This panel closes one side of the tower that carries a robot's arm, and holds an emergency stop and a reset button. Measured from the robot's centre on the floor, its outer face is at y = −320 mm. M4 threads lie behind it in the edges of two plates at x = ±70, at z = 388 and 1,020; welding can shift the lower pair by 1.5 mm in height. The top plate ends at z = 1,030. Neighbouring panels end at x = ±96. Shelves with their edges at x = ±95 start at z = 800, and above them inner sheets close the tower's flanks, their edges 0.3 mm behind the panel. The stop button needs a 22 mm hole at z = 950, the reset button 12 mm at z = 884, and a flush pull a 10 × 100 mm cut-out. 160 a year, wiped often and sometimes dented.

A damaged panel must come off alone, so I make it one screwed sheet of 1.5 mm 5052 aluminium, laser-cut, brushed, bent and painted. Square edges could cut a hand that wipes them and would hold paint badly, so every laser-cut edge is brushed to a radius of 0.3 mm on both faces while the blank is flat; the program draws them square. The panel is 190 mm wide, which leaves 1 mm to each neighbour, and runs from z = 380 to 1,030.

Both upright edges are turned in by 15 mm for stiffness, but only from z = 402 to 794. Below that they would hit the lower plate, and above it they would leave no gap to the shelves. Higher up, the inner sheets' edges back the panel after 0.3 mm, so its edges hold when someone hits the stop button.

The upper screws pass 4.5 mm round holes, which fix the height. The lower ones pass upright slots 7.5 mm long, which absorb the 1.5 mm of weld error either way. The stop's hole is 22.3 mm. The pull sits left of the middle at z = 610.

The part in FreeCAD (millimetres):

```python
"""Tower wall."""

import math

import FreeCAD as App
import Part
from FreeCAD import Vector

SKIN = 1.5  # all walls, skirts and bins
PLATE = 8  # all steel plate
# every laser-cut edge is brushed to a radius of 0.3 on both faces, while the blank is flat; drawn square
ROOF_Z = 384  # underside of the base's top plate
COVER_SLOT = 7.5  # for the covers' lower screws: it takes up the weldments' height
WALL_Y = 320
WALL_Z = 380
RETURN, RETURN_Z = 15, (402, 794)  # the walls' upright edges are turned in
TOWER_X = 95
DECK_Z, DECK_T = 1030, 20
PULLS, PULL_SIZE = [(-426, 592), (-44, 610)], (10, 100)
TOWER_STOP_Z = 950
RESET_Z = 884
CLEAR = {2: 2.4, 3: 3.4, 4: 4.5, 5: 5.5, 6: 6.6, 8: 9, 10: 11}


def pierce(places, d, depth):
    """Round openings that are cut, cast or printed with the piece."""
    return [Part.makeCylinder(d / 2, depth + 2, Vector(x, -WALL_Y - 1, z), Vector(0, 1, 0)) for x, z in places]


def window(places, size, depth, corner=2):
    width, height = size
    openings = []
    for x, z in places:
        block = Part.makeBox(width, depth + 2, height, Vector(x - width / 2, -WALL_Y - 1, z - height / 2))
        corners = [e for e in block.Edges if e.BoundBox.YLength > depth + 1]
        openings.append(block.makeFillet(corner, corners))
    return openings


def slotted(places, d, length, depth):
    """Upright slots."""
    r, half, y = d / 2, (length - d) / 2, -WALL_Y - 1
    slots = []
    for x, z in places:
        low_left, low_right = Vector(x - r, y, z - half), Vector(x + r, y, z - half)
        top_left, top_right = Vector(x - r, y, z + half), Vector(x + r, y, z + half)
        outline = Part.Wire([
            Part.LineSegment(low_right, top_right).toShape(),
            Part.Arc(top_right, Vector(x, y, z + length / 2), top_left).toShape(),
            Part.LineSegment(top_left, low_left).toShape(),
            Part.Arc(low_left, Vector(x, y, z - length / 2), low_right).toShape(),
        ])
        slots.append(Part.Face(outline).extrude(Vector(0, depth + 2, 0)))
    return slots


def both(half):
    return (-half, half)


def turned_edge():
    """The turned-in edge at the wall's -x end, with 7 mm of the wall beside it."""
    first, last = RETURN_Z
    outer, inner = 2 * SKIN, SKIN
    x, y = -TOWER_X, -WALL_Y
    cx, cy = x + outer, y + outer
    diagonal = math.sqrt(0.5)

    def at(px, py):
        return Vector(px, py, first)

    section = Part.Wire([
        Part.LineSegment(at(x, y + RETURN), at(x, cy)).toShape(),
        Part.Arc(at(x, cy), at(cx - outer * diagonal, cy - outer * diagonal), at(cx, y)).toShape(),
        Part.LineSegment(at(cx, y), at(x + 7, y)).toShape(),
        Part.LineSegment(at(x + 7, y), at(x + 7, y + SKIN)).toShape(),
        Part.LineSegment(at(x + 7, y + SKIN), at(cx, y + SKIN)).toShape(),
        Part.Arc(at(cx, y + SKIN), at(cx - inner * diagonal, cy - inner * diagonal), at(x + SKIN, cy)).toShape(),
        Part.LineSegment(at(x + SKIN, cy), at(x + SKIN, y + RETURN)).toShape(),
        Part.LineSegment(at(x + SKIN, y + RETURN), at(x, y + RETURN)).toShape(),
    ])
    return Part.Face(section).extrude(Vector(0, 0, last - first))


def tower_screws(z):
    return [(x, z) for x in both(TOWER_X - 25)]


TOWER_STOP = (0, TOWER_STOP_Z)
RESET = (0, RESET_Z)
TOWER_PULL = PULLS[1]


def wall_panel(low, top):
    """Upright sheet with a turned-in edge and its reliefs at each end."""
    first, last = RETURN_Z
    sheet = Part.makeBox(2 * TOWER_X, SKIN, top - low, Vector(-TOWER_X, -WALL_Y, low))
    ends = [(x, (first + last) / 2) for x in both(TOWER_X)]
    sheet = sheet.cut(window(ends, (10, last - first + 4), SKIN, 0.9))
    edge = turned_edge()
    return sheet.multiFuse([edge, edge.mirror(Vector(0, 0, 0), Vector(1, 0, 0))]).removeSplitter()


wall = wall_panel(WALL_Z, DECK_Z)
openings = window([TOWER_PULL], PULL_SIZE, SKIN)
openings += pierce([TOWER_STOP], 22.3, SKIN)
openings += pierce([RESET], 12, SKIN)
openings += pierce(tower_screws(DECK_Z - DECK_T / 2), CLEAR[4], SKIN)
openings += slotted(tower_screws(ROOF_Z + PLATE / 2), CLEAR[4], COVER_SLOT, SKIN)

result = wall.cut(openings)
Part.show(result)
```
